A gas filling valve on a crawler's rotating camera head needs a cap that keeps silt out of its port and that a gloved hand can remove. The port is an M8 x 1 internal thread 7.5 mm deep in a stainless steel flange 17 mm in diameter, whose top lies 36 mm from the head's axis of rotation and 1 mm above the surrounding surface; the head's own corners sweep a radius of 48 mm, and the cap should not be the first thing to strike the pipe. The pin of the valve's core, which lets gas out when pressed, stands 0.9 mm up from the port's floor. The cap works in dirty water, and 120 are needed each year.

With a thread, a grip and nothing off-centre, the cap is turned and knurled from 6061-T6 bar, then anodised.

- It is 28 mm across, wider than the valve, so gloved fingers can hold it. It hides the flange and shields the port.
- It is 9 mm high. With its 1 mm chamfer the outer edge lies about 47 mm from the axis of rotation, just inside the circle that the head's corners sweep.
- The threaded stud is 6 mm long. The core's pin begins 6.6 mm below the flange's top, so the stud clears it by 0.6 mm, and the cap seats on the flange without letting gas out.
- An undercut of 2 mm below the head lets the thread run out, and the cap close flat.
- It has no seal of its own: the valve's core holds the gas, and the cap only keeps dirt away.
- Where the anodising wears off the thread, wet aluminium corrodes against the stainless port and can seize. Left dry, it may not come free in a gloved hand, so the thread gets a thin coat of waterproof grease at assembly, and is wiped clean and greased again whenever the cap is refitted. The grease is free of copper and graphite, which would speed the corrosion.

CAD program (CadQuery, mm):

```python
"""Head cap. z = 0 is the face that seats on the valve's flange, 36 mm from the head's axis of rotation; +z points away from that axis."""

import cadquery as cq

CAP_H = 9


def valve_cap(d):
    """A dust cap for the M8 x 1 port of a filling valve; the knurl on its rim is not drawn."""
    return (
        cq.Workplane("XY")
        .circle(d / 2)
        .extrude(CAP_H)
        .faces(">Z").edges().chamfer(1)
        .faces("<Z").edges().chamfer(0.5)
        .faces("<Z").workplane()
        .circle(3.3)
        .extrude(2)
        .faces("<Z").workplane()
        .circle(4)
        .extrude(4)
        .faces("<Z").edges().chamfer(0.7)
    )


HEAD_CAP = valve_cap(28)  # its thread is greased at every fitting, against seizing in the stainless port

result = HEAD_CAP
```
